A footplate and a knee post of a standing trainer share one cantilevered shaft, which goes in from the child's side and must clamp a stack 54 mm long: a 6003 bearing, a 34 mm spacer sleeve and a second 6003, both bearings with 17 mm bore and inner rings 22.8 mm across. Behind the stack a steel socket offers a 17 mm reamed pilot, 16 mm deep, followed by 21 mm of M12 thread. The child on one foot and a pushing knee bend the shaft with 92 N m at the socket's face, a clamping force of 20 kN is wanted so that the inner rings can't creep, the end stays visible, and it takes 120 a year.

Clamping and carrying can be done by one shoulder bolt. The 16.99 mm shank runs through both bearings and 15 mm into the pilot, so the pilot carries the bending and keeps it off the thread. It ends 1 mm short of the pilot's floor; otherwise the bolt would bottom before it clamps.

92 N m on 482 mm³ is 191 MPa in the shank. Tightened to 50 N m, the M12 thread pulls about 20 kN, which is 288 MPa in its 9.4 mm relief before any twist from tightening. Mild steel would yield there, so I turn it from 42CrMo4 and nickel-plate it for the visible end.

The head is 22 mm across and 7 mm high: it bears on the inner ring and stays clear of the rest of the bearing. An 8 mm hexagon socket, 6 mm deep, takes the tightening torque.

The part in FreeCAD (millimetres):

```python
"""Pivot bolt."""

import math
import FreeCAD as App
import Part
from FreeCAD import Vector

POST_X = 242
CHEEK_GAP = 30
CHEEK_T = 12
HANGER_IN, HANGER_OUT = POST_X - CHEEK_GAP / 2 - CHEEK_T, POST_X + CHEEK_GAP / 2 + CHEEK_T
ANKLE_BEARING = (17, 35, 10)  # 6003
SOCKET_PILOT = 16
PIVOT_M = 12
BOLT_HEAD = (22, 7)

PIVOT_THREAD = 18
PIVOT_SHANK = HANGER_OUT - HANGER_IN + SOCKET_PILOT - 1
PIVOT_KEY = (8, 6)  # hexagon socket: across flats, depth


def make_pivot_bolt():
    """The common shaft of ankle and knee post; tightened to 50 N m, it clamps sleeve and inner rings with 20 kN."""
    d, end = ANKLE_BEARING[0] - 0.01, -PIVOT_SHANK - PIVOT_THREAD
    head_r, head_h = BOLT_HEAD[0] / 2, BOLT_HEAD[1]
    core_r = (PIVOT_M - 2.6) / 2
    profile = [
        (0, head_h),
        (head_r - 1.3, head_h),
        (head_r, head_h - 1.3),
        (head_r, 0),
        (d / 2, 0),
        (d / 2, -PIVOT_SHANK + 0.8),
        (d / 2 - 0.8, -PIVOT_SHANK),
        (core_r, -PIVOT_SHANK),
        (core_r, -PIVOT_SHANK - 3.5),
        (PIVOT_M / 2, -PIVOT_SHANK - 3.5),
        (PIVOT_M / 2, end + 1.3),
        (PIVOT_M / 2 - 1.3, end),
        (1.5, end),
        (0, end + 1.5),  # centre hole
    ]
    points = [Vector(r, 0, z) for r, z in profile]
    face = Part.Face(Part.makePolygon(points + points[:1]))
    bolt = face.revolve(Vector(0, 0, 0), Vector(0, 0, 1), 360)

    corner_r = PIVOT_KEY[0] / 2 / math.cos(math.pi / 6)
    corners = [
        Vector(corner_r * math.cos(i * math.pi / 3), corner_r * math.sin(i * math.pi / 3), head_h)
        for i in range(6)
    ]
    hexagon = Part.Face(Part.makePolygon(corners + corners[:1]))
    bolt = bolt.cut(hexagon.extrude(Vector(0, 0, -PIVOT_KEY[1])))
    bore = Part.makeCylinder(PIVOT_KEY[0] / 2, PIVOT_KEY[1] + 2, Vector(0, 0, head_h - PIVOT_KEY[1] - 2))
    return bolt.cut(bore).removeSplitter()


result = make_pivot_bolt()
Part.show(result)
```
